This is the top of a 120 g toy quadcopter; 100,000 a year. Datum: floor, midway between the rotors, nose −y; mm.
- Lower frame: joint z 20; rings 57.2 inside, 66.4 outside, round (±45, ±32). Its pegs, 2.1 wide, enter at ring radius 30.9. Its posts, 1.3 x 3.2, stand in the pin slots and hold the pod's pins up.
- Screws from below: 1.7 tapping at (±15.2, −47.3), (±30, 0), (±8, 47.5), heads at z 17.8 (rear 18.3), the frame's seats for this cover's bosses at z 18.9 (rear 19.4); 1.4 tapping at ring radius 30.9, 90° (nose/tail) and −11° from outboard.
- Propellers: 55 across, z 19.5 to 24.5.
- Camera pod: 17.8 wide; 3 mm pins to x ±11.7 at y −46.5, z 28.5, inserted from below.
- Tilt link: 0.8 wire on the pod's left, outer side x 9.8, running back to the servo.
- Panel: 16.6 x 21.2 x 1, underside (0, −23.3, 39.7), lit from below.
- Lamp board: top z 35.2, screws 9.8 before and behind the panel's centre.
- Main board: 24 x 55 round (0, 17), top z 21.6; parts on it to z 30.6.
- Button: 8 across at (0, −3.5); arm screw (0, 11), arm top z 34.3.
- Guards hook under the rims.
- Drop: 118 N at a ring.

Everything that enters this cover comes from below or sits on top, so I shape it for a mould that simply opens and shuts. It is ABS with 1.1 mm walls. Each cheek is a single outer wall of that thickness, about 1.6 mm at its tip, cored from below and open to the pod. With an inner wall too, the cheeks would be solid before and above their hollow, up to about 4 mm thick, and would show sink marks and slow the mould. A deeper hollow between two walls would not do: with a core 0.8 mm wide, 1 + 0.8 + 1.1 = 2.9 mm stays solid where they meet. In place of the inner wall, upright ribs at most 0.7 mm thick reach in from the outer one: before, behind and above each pin to seat it, and beside the tilt link to keep it in its holes. One more, in the right cheek, keeps the leg of the pod's bias spring on the frame.

The throats start at 57.2 mm, which leaves the propeller tips 1.1 mm, and open upward into a 3 mm lip. A crowned spine runs between the rings to house the boards. At the nose it splits into two cheeks. Slots between the ribs, open at the bottom, let the pod's pins rise into their seats.

The panel lies in a recess on a 1 mm ledge, with a window for the lamps. Posts hang from the roof for the lamp board and the button's arm. Bosses of 3.6 mm with 1.35 mm pilots reach down to the frame's seats for the larger screws. Pads inside the rings take the small ones. The ring's strength in the 118 N drop is to be tested.

The model, in FreeCAD:

```python
"""Upper shell."""

import math

import FreeCAD as App
import Part
from FreeCAD import Vector

ROTOR_X, ROTOR_Y = 45, 32
THROAT_R, DUCT_R = 28.6, 33.2
RING_TOP = 24
SPLIT = 20
WALL, THIN = 1.1, 1.0  # outer walls; the ledge under the panel and the lip of the camera's bay
DRAFT, SHUT_OFF = 1.5, 3  # edges at which the mould's halves shut on each other lean further
COVE = 0.5
LIP_R, EDGE_R, NOTCH_R = 3, 0.8, 2.5
INNER_LIP_R = 1.6
FRONT_GUSSET, REAR_GUSSET = 127, 122  # where the gussets leave the rings, degrees from outboard
FRONT_ROOT_X, REAR_ROOT_X, WING_ROOT = 17, 12, 8
WAIST_RISE, WAIST_REACH, WAIST_WIDTH = 6.5, 34, 44  # the saddle between two ducts climbs to the spine
SPINE = [(-58.6, 11.5, 11.9, 23), (-58.1, 11.5, 12.6, 26), (-57.1, 11.5, 13.4, 29), (-55.5, 11.5, 14.2, 32), (-53, 11.4, 14.8, 35),
         (-49.5, 11.4, 15.2, 37.7), (-45, 11.3, 15.5, 39.7), (-39, 11.3, 15.8, 40.8), (-31, 11.3, 15.9, 41.1), (-21, 11.3, 16.1, 41.1),
         (-10, 11.2, 16.6, 40.6), (1, 11, 16.9, 39.7), (12, 10.7, 16.7, 38.5), (23, 10.3, 16.1, 36.9), (32, 9.9, 15.7, 35.1),
         (40, 9.4, 15.1, 33.1), (46, 8.9, 14.3, 31.1), (51, 8.4, 13.2, 29.1), (55, 7.9, 12, 27.2)]
CROWN, FLANK = 0.6, 0.03  # camber of the top; bulge of the sides as a share of their height
BLEND = [(-50.5, 0.1), (-48, 1.7), (-45, 2), (-42, 1.8), (-39, 1.3), (-36, 0.9), (-33, 0.75), (-30, 0.9), (-27, 1.3), (-24, 1.8), (-20, 2.3), (-15, 2.6), (-10, 2.7), (-5, 2.7), (0, 2.7),
         (5, 2.7), (10, 2.7), (15, 2.6), (20, 2.4), (24, 2.1), (28, 1.8), (32, 1.6), (36, 1.7), (40, 2), (43, 2), (46, 1.7), (48.5, 0.1)]
BLEND_SINK = 0.1
TAIL_Y, TAIL_CORNER, TAIL_SHOULDER = 52.8, (8.6, 52.2), (13.5, 50)
BAY_Y, BAY_HALF, BAY_LIP, BAY_DRAFT = -37.2, 10.3, 37.4, 0.7  # the camera's bay between the cheeks
CHEEK_HEEL, CHEEK_TIP = -53.5, 22.6
CHEEK_ROOM = [(-57, 18), (-56.9, 25), (-56.1, 28), (-54.6, 30.8), (-52.2, 33.6)]  # y, z of the hollow's front in a cheek
CHEEK_RIB, RIB_FOOT = 0.43, 24  # thickness at the foot, which draft brings to 0.7 at the roof; height of the foot
LINK_RIBS, SPRING_RIB = (-40, -35, -30, -25), -51.4  # y of the ribs beside the tilt link, and beside the leg of the pod's spring
SHELL_SCREWS = [(15.2, -47.3), (30, 0), (8, 47.5)]
SHELL_SEATS, SHELL_PILOT_TOPS, SEAT_WALL = (17.8, 17.8, 18.3), (23.3, 24.2, 26.5), 1.1  # the frame's seats for the screw heads, tops of the pilot holes, the frame's wall above the heads
BOSS_D = 3.6
PILOT_D = 1.35
SMALL_BOSS_D = 3.2
SMALL_PILOT_D = 1.1
RIM_SCREWS = (90, -11)
RIM_SCREW_R = 30.9
RIM_PILOT_TOP = 23.05
PANEL_Y, PANEL, PANEL_R, PANEL_SEAT = -23.3, (16.6, 21.2), 2, 39.7
LAMP_WINDOW = (13, 15.5)
LAMP_Z = 34.4
LAMP_SCREW_Y = 9.8
SMALL_BOARD_T = 0.8
BUTTON_Y = -3.5
BUTTON_D = 8
BUTTON_TOP = 40.15
ARM_Z = 33.3
ARM_T = 1
ARM_END = 14.5
PIVOT_Y, PIVOT_Z, PIN_D, PIN_PLAY = -46.5, 28.5, 3, 0.2


def lean(height, angle=DRAFT):
    return height * math.tan(math.radians(angle))


def polar(r, angle, x=0, y=0):
    return (x + r * math.cos(math.radians(angle)), y + r * math.sin(math.radians(angle)))


def both(spots):
    """The spots on the +x side, and their twins on the -x side."""
    return [(side * x, y) for x, y in spots for side in (1, -1)]


def shell_screws():
    """x, y, the height of the head's seat and the top of the pilot hole."""
    return [(x, y, seat, top) for spot, seat, top in zip(SHELL_SCREWS, SHELL_SEATS, SHELL_PILOT_TOPS) for x, y in both([spot])]


def twin(shape):
    """The mirror image of a shape across the middle plane x = 0."""
    return shape.mirror(Vector(0, 0, 0), Vector(1, 0, 0))


def joined(arcs):
    """A closed wire of three-point arcs, with lines where there are gaps between them."""
    edges = []
    for arc, following in zip(arcs, arcs[1:] + arcs[:1]):
        edges.append(Part.Arc(*arc).toShape())
        if not arc[2].isEqual(following[0], 1e-6):
            edges.append(Part.makeLine(arc[2], following[0]))
    return Part.Wire(edges)


def post(x, y, z0, z1, d, draft=1.0):
    """A round boss or core pin: d across at z0, drafted toward z1."""
    if not draft:
        return Part.makeCylinder(d / 2, z1 - z0, Vector(x, y, z0))
    return Part.makeCone(d / 2, d / 2 - lean(z1 - z0, draft), z1 - z0, Vector(x, y, z0))


def block(x, y, z0, z1, size, r=0.0, draft=1.0):
    """A pad or pocket with corner radius r: size across at z0, drafted toward z1."""
    if not (draft or r):
        return Part.makeBox(size[0], size[1], z1 - z0, Vector(x - size[0] / 2, y - size[1] / 2, z0))
    outlines = []
    for z, inset in ((z0, 0), (z1, lean(z1 - z0, draft))):
        corners = []
        for k, (way_x, way_y) in enumerate(((1, 1), (-1, 1), (-1, -1), (1, -1))):
            if r:
                center = (x + way_x * (size[0] / 2 - r), y + way_y * (size[1] / 2 - r))
                corners.append([Vector(*polar(r - inset, 90 * k + turn, *center), z) for turn in (0, 45, 90)])
            else:
                corners.append(Vector(x + way_x * (size[0] / 2 - inset), y + way_y * (size[1] / 2 - inset), z))
        outlines.append(joined(corners) if r else Part.makePolygon(corners + corners[:1]))
    return Part.makeLoft(outlines, True, True)


def prism(points, start, end):
    """A (y, z) outline, drawn out along x."""
    corners = [Vector(start, y, z) for y, z in points]
    return Part.Face(Part.makePolygon(corners + corners[:1])).extrude(Vector(end - start, 0, 0))


def pilot(x, y, z0, z1, d):
    """A cored hole with a lead-in at its mouth, z0."""
    way = 0.25
    mouth = Part.makeCone(d / 2 + 0.4, d / 2, 2 * way, Vector(x, y, z0 - way))
    return mouth.fuse(Part.makeCone(d / 2, d / 2 - lean(z1 - z0, 0.5), z1 - z0 - way, Vector(x, y, z0 + way)))


def at_ducts(shape, angle=0):
    """A feature drawn about the axis of the rear left duct (+x outboard, +y away from the waist) and even about +x, at all four ducts."""
    return [shape.rotated(Vector(0, 0, 0), Vector(0, 0, 1), way * turn).translated(Vector(side * ROTOR_X, way * ROTOR_Y, 0))
            for side, turn in ((1, angle), (-1, 180 - angle)) for way in (1, -1)]


def gusset_y(angle, x):
    """Where the tangent that leaves a ring at this angle crosses x."""
    nx, ny = polar(1, angle)
    return ROTOR_Y + (DUCT_R - nx * (x - ROTOR_X)) / ny


def plan(z, inset=0.0):
    """The outline of the two rings and gussets on the +x side, drawn in by the inset, at height z."""
    notch_x = ROTOR_X + math.sqrt((DUCT_R + NOTCH_R)**2 - ROTOR_Y**2)
    notch_angle = -math.degrees(math.asin(ROTOR_Y / (DUCT_R + NOTCH_R)))
    halves = []
    for side, angle, root_x in ((1, REAR_GUSSET, REAR_ROOT_X), (-1, FRONT_GUSSET, FRONT_ROOT_X)):
        root_y = gusset_y(angle, root_x)
        # Radius, start, end and centre of the bends: wing root, foot of the gusset, ring
        bends = [(NOTCH_R - inset, 180, 90, WING_ROOT + NOTCH_R, root_y - NOTCH_R),
                 (NOTCH_R + inset, 270, angle + 180, root_x - lean(NOTCH_R, (angle - 90) / 2), root_y + NOTCH_R),
                 (DUCT_R - inset, angle, notch_angle, ROTOR_X, ROTOR_Y)]
        half = []
        for r, start, end, x, y in bends:
            spots = [polar(r, turn, x, y) for turn in (start, (start + end) / 2, end)]
            half.append([Vector(px, side * py, z) for px, py in spots])
        halves.append(half)
    rear, front = halves
    notch = [rear[-1][2], Vector(notch_x - NOTCH_R - inset, 0, z), front[-1][2]]
    return joined(rear + [notch] + [arc[::-1] for arc in front[::-1]])


def deck_height(x, y):
    climb = max(0, (FRONT_ROOT_X + WAIST_REACH - x) / WAIST_REACH) ** 3
    return RING_TOP + WAIST_RISE * climb * max(0, 1 - (y / WAIST_WIDTH) ** 2) ** 3


def deck_face(shape):
    """The top of the ducts, their largest freeform face."""
    return max([face for face in shape.Faces if isinstance(face.Surface, Part.BSplineSurface)], key=lambda face: face.Area)


def wing(inset=0.0):
    """The two ducts of the +x side with their bell mouths; with an inset, the room inside them."""
    foot, reach = SPLIT - (0.5 if inset else 0), ROTOR_Y + DUCT_R + 4.5
    sections = []
    for x in range(WING_ROOT - 2, ROTOR_X + 40, 6):
        sink = inset * math.hypot(1, deck_height(x - 0.5, 0) - deck_height(x + 0.5, 0))
        spots = [Vector(x, y, deck_height(x, y) - sink) for y in (reach * k / 10 for k in range(-10, 11))]
        curve = Part.BSplineCurve()
        curve.interpolate(Points=spots, Parameters=[float(k) for k in range(len(spots))])
        sides = Part.makePolygon([spots[-1], Vector(x, reach, foot - 1), Vector(x, -reach, foot - 1), spots[0]])
        sections.append(Part.Wire([curve.toShape()] + sides.Edges))
    deck = Part.makeLoft(sections, True, False, False, 8)
    ducts = Part.makeLoft([plan(foot, inset), plan(foot + 22, inset + lean(22))], True, True)
    ducts = ducts.common(deck).Solids[0]
    ducts = ducts.makeFillet(COVE if inset else EDGE_R, deck_face(ducts).Edges)
    ducts = ducts.cut([post(ROTOR_X, side * ROTOR_Y, foot, foot + 22, 2 * (THROAT_R + inset), -2 if inset else -DRAFT) for side in (1, -1)])
    top = deck_face(ducts)
    mouths = [wire for wire in top.Wires if not wire.isSame(top.OuterWire)]
    return ducts.makeFillet(INNER_LIP_R if inset else LIP_R, [edge for mouth in mouths for edge in mouth.Edges])


def flip(spot):
    return Vector(-spot.x, spot.y, spot.z)


def coved(crown, flank):
    """The arcs of a flank with its crease under the crown rounded."""
    over, beside = Part.Circle(flip(flank[0]), crown, flank[0]), Part.Circle(*flank)
    over_r, beside_r = over.Radius - COVE, beside.Radius - COVE
    link = beside.Center - over.Center
    unit = link * (1 / link.Length)
    along = (over_r**2 - beside_r**2 + link.Length**2) / (2 * link.Length)
    center = over.Center + unit * along + Vector(unit.z, 0, -unit.x) * math.sqrt(over_r**2 - along**2)
    start = over.Center + (center - over.Center) * (over.Radius / over_r)
    end = beside.Center + (center - beside.Center) * (beside.Radius / beside_r)
    outward = start + end - center * 2
    return [[start, center + outward * (COVE / outward.Length), end], [end, flank[1], flank[2]]]


def spine(inset=0.0):
    """The crowned spine with its creases and cheeks; with an inset, the room inside it."""
    foot = SPLIT - 1
    (corner_x, corner_y), (shoulder_x, shoulder_y) = TAIL_CORNER, TAIL_SHOULDER
    sections = []
    for y, crease, width, top in SPINE[2 if inset else 0:]:
        high = top - CROWN - SPLIT
        crown = Vector(0, y, top - inset)
        flank = [Vector(crease - 0.8 * inset, y, top - CROWN - inset),
                 Vector((crease + width) / 2 + FLANK * high - inset, y, SPLIT + high / 2),
                 Vector(width - inset + 0.1, y, foot)]
        side = coved(crown, flank) if inset else [flank]
        start = side[0][0]
        other = [[flip(spot) for spot in arc[::-1]] for arc in side[::-1]]
        sections.append(joined([[flip(start), crown, start]] + side + other))
    body = Part.makeLoft(sections, True, False, False, 8)
    # The tail: a shallow round between two slanting shoulders
    base, height = SPLIT - (0.5 if inset else 0), 25
    sag = TAIL_Y - corner_y
    tail_r = (corner_x**2 + sag**2) / (2 * sag)
    tail = Part.makeCone(tail_r - inset, tail_r - inset - lean(height, 3), height, Vector(0, TAIL_Y - tail_r, base))
    slope = (corner_y - shoulder_y) / (shoulder_x - corner_x)
    outlines = []
    for z, drawn_in in ((base, inset), (base + height, inset + lean(height, 3))):
        ridge = corner_y + slope * corner_x - drawn_in * math.hypot(1, slope)
        points = [(0, ridge), (-25, ridge - 25 * slope), (-25, -70), (25, -70), (25, ridge - 25 * slope), (0, ridge)]
        outlines.append(Part.makePolygon([Vector(x, y, z) for x, y in points]))
    shoulders = Part.makeLoft(outlines, True, True)
    return body.common(tail).common(shoulders)


def first_hit(shape, start, end):
    """Where the way from start to end enters a shape."""
    inside = Part.makeLine(start, end).common(shape)
    return min([vertex.Point for vertex in inside.Vertexes], key=lambda spot: spot.distanceToPoint(start))


def sunk(shape, spot):
    """A spot on a shape's surface, moved a little into the shape within its section."""
    vertex = Part.Vertex(spot)
    face = min(shape.Faces, key=lambda one: one.distToShape(vertex)[0])
    normal = face.normalAt(*face.Surface.parameter(spot))
    return Vector(spot.x - BLEND_SINK * normal.x, spot.y, spot.z - BLEND_SINK * normal.z)


def blend(body, ducts):
    """The cove in which the deck of the +x side runs up into the spine's flank."""
    def on_deck(x, y):
        return first_hit(ducts, Vector(x, y, 50), Vector(x, y, 0))

    def on_flank(y, z):
        return first_hit(body, Vector(ROTOR_X, y, z), Vector(0, y, z))

    sections = []
    for y, reach in BLEND:
        corner = Vector(WING_ROOT + 5, y, 0)
        for _ in range(6):
            corner = on_flank(y, on_deck(corner.x, y).z)
        top = sunk(body, on_flank(y, corner.z + reach))
        foot = sunk(ducts, on_deck(corner.x + reach, y))
        top.y = foot.y = corner.y = y
        curve = Part.BezierCurve()
        curve.setPoles([top, corner, foot])
        back = Part.makePolygon([foot, Vector(corner.x - WALL / 2, y, corner.z - WALL / 2), top])
        sections.append(Part.Wire([curve.toShape()] + back.Edges))
    return Part.makeLoft(sections, True, False, False, 8)


def shell_skin():
    body, ducts = spine(), wing()
    skin = body.fuse([ducts, twin(ducts)]).removeSplitter()
    cove = blend(body, ducts)
    skin = skin.fuse([cove, twin(cove)])
    seat = tuple(size + 0.3 for size in PANEL)
    skin = skin.cut(block(0, PANEL_Y, PANEL_SEAT, PANEL_SEAT + 0.6, seat, PANEL_R + 0.1, -3))
    return skin.cut(block(0, PANEL_Y, PANEL_SEAT + 0.45, PANEL_SEAT + 2.5, PANEL, PANEL_R, -45))


def bay(top):
    """The opening between the cheeks, narrower toward its top."""
    return block(0, BAY_Y - 15, SPLIT - 0.6, top, (2 * BAY_HALF, 30), 2, BAY_DRAFT)


def cheek_ramp():
    """The cheeks' undersides rise to their tips."""
    side = prism([(CHEEK_HEEL + 1, SPLIT - 0.5), (SPINE[0][0] - 1, CHEEK_TIP + 0.4), (SPINE[0][0] - 1.4, SPLIT - 0.5)], -BAY_HALF - 6, BAY_HALF + 6)
    return side.common(block(0, CHEEK_HEEL, SPLIT - 1, CHEEK_TIP + 1, (2 * BAY_HALF + 11, 20), 0, 2 * SHUT_OFF))


def under_rim():
    return block(0, 0, SPLIT - 4, SPLIT, (2 * (ROTOR_X + DUCT_R + 5), 2 * (ROTOR_Y + DUCT_R + 5)), 0, 0)


def shell_hollow():
    """All that is hollow in the shell or open through it."""
    roof = max(row[3] for row in SPINE) + 1
    room = wing(WALL)
    hollow = spine(WALL).fuse([room, twin(room)])
    # Front walls of the cheeks, and the lip behind the camera's bay
    before_cheek = CHEEK_ROOM + [(-46, roof), (-60, roof), (-60, CHEEK_ROOM[0][1])]
    hollow = hollow.cut(prism(before_cheek, -BAY_HALF - 6, BAY_HALF + 6))
    hollow = hollow.cut(block(0, BAY_Y + 0.2, BAY_LIP, roof, (2 * BAY_HALF + 4, THIN + 0.2), 0, -0.5))
    # Ribs before, behind and above each of the pod's pins, beside the tilt link on the left and beside the spring's leg on the right
    pin_seat = (PIN_D + PIN_PLAY) / 2
    ribs = [(side, PIVOT_Y + way * (pin_seat + 0.26), RIB_FOOT) for side in (1, -1) for way in (1, -1)] + [(side, PIVOT_Y, PIVOT_Z + pin_seat) for side in (1, -1)]
    ribs += [(1, y, RIB_FOOT) for y in LINK_RIBS] + [(-1, SPRING_RIB, RIB_FOOT)]
    hollow = hollow.cut([block(side * (BAY_HALF + 2.97), y, foot, roof, (6, CHEEK_RIB), 0, -0.5) for side, y, foot in ribs])
    # Ledge under the panel; posts for the lamp board and the button's arm; screw bosses
    hollow = hollow.cut(block(0, PANEL_Y, PANEL_SEAT - THIN, roof, tuple(size + 2 * THIN for size in PANEL), PANEL_R + THIN, -10))
    hollow = hollow.fuse(block(0, PANEL_Y, PANEL_SEAT - 3, roof, LAMP_WINDOW, 1.5, 3))
    small = [(0, PANEL_Y + way * LAMP_SCREW_Y, LAMP_Z + SMALL_BOARD_T, 3.7) for way in (1, -1)] + [(0, BUTTON_Y + ARM_END, ARM_Z + ARM_T, 3.6)]
    hollow = hollow.cut([post(x, y, z, roof, SMALL_BOSS_D, -1) for x, y, z, _ in small])
    hollow = hollow.fuse([pilot(x, y, z, z + deep, SMALL_PILOT_D) for x, y, z, deep in small])
    # Pads in the rings for the rim screws
    for angle in RIM_SCREWS:
        hollow = hollow.cut(at_ducts(block(RIM_SCREW_R, 0, SPLIT - 1, RING_TOP, (4, SMALL_BOSS_D), 0, -1), angle))
        hollow = hollow.fuse(at_ducts(pilot(RIM_SCREW_R, 0, SPLIT, RIM_PILOT_TOP, SMALL_PILOT_D), angle))
    hollow = hollow.fuse(under_rim())
    hollow = hollow.cut([post(x, y, seat + SEAT_WALL, top + 5, BOSS_D, -0.7) for x, y, seat, top in shell_screws()])
    hollow = hollow.fuse([pilot(x, y, seat + SEAT_WALL, top, PILOT_D) for x, y, seat, top in shell_screws()])
    # The camera's bay, open to the cheeks and, under its lip, to the inside
    hollow = hollow.fuse(bay(roof))
    hollow = hollow.fuse(cheek_ramp())
    return hollow.fuse(post(0, BUTTON_Y, BUTTON_TOP - 3, roof, BUTTON_D + 0.65, 2))


def make_upper_shell():
    shell = shell_skin()
    # The screw bosses reach down into the frame
    shell = shell.fuse([post(x, y, seat + 0.5, SPLIT + 0.5, BOSS_D + 1, 0) for x, y, seat, _ in shell_screws()])
    return shell.cut(shell_hollow())


result = make_upper_shell()
Part.show(result)
```
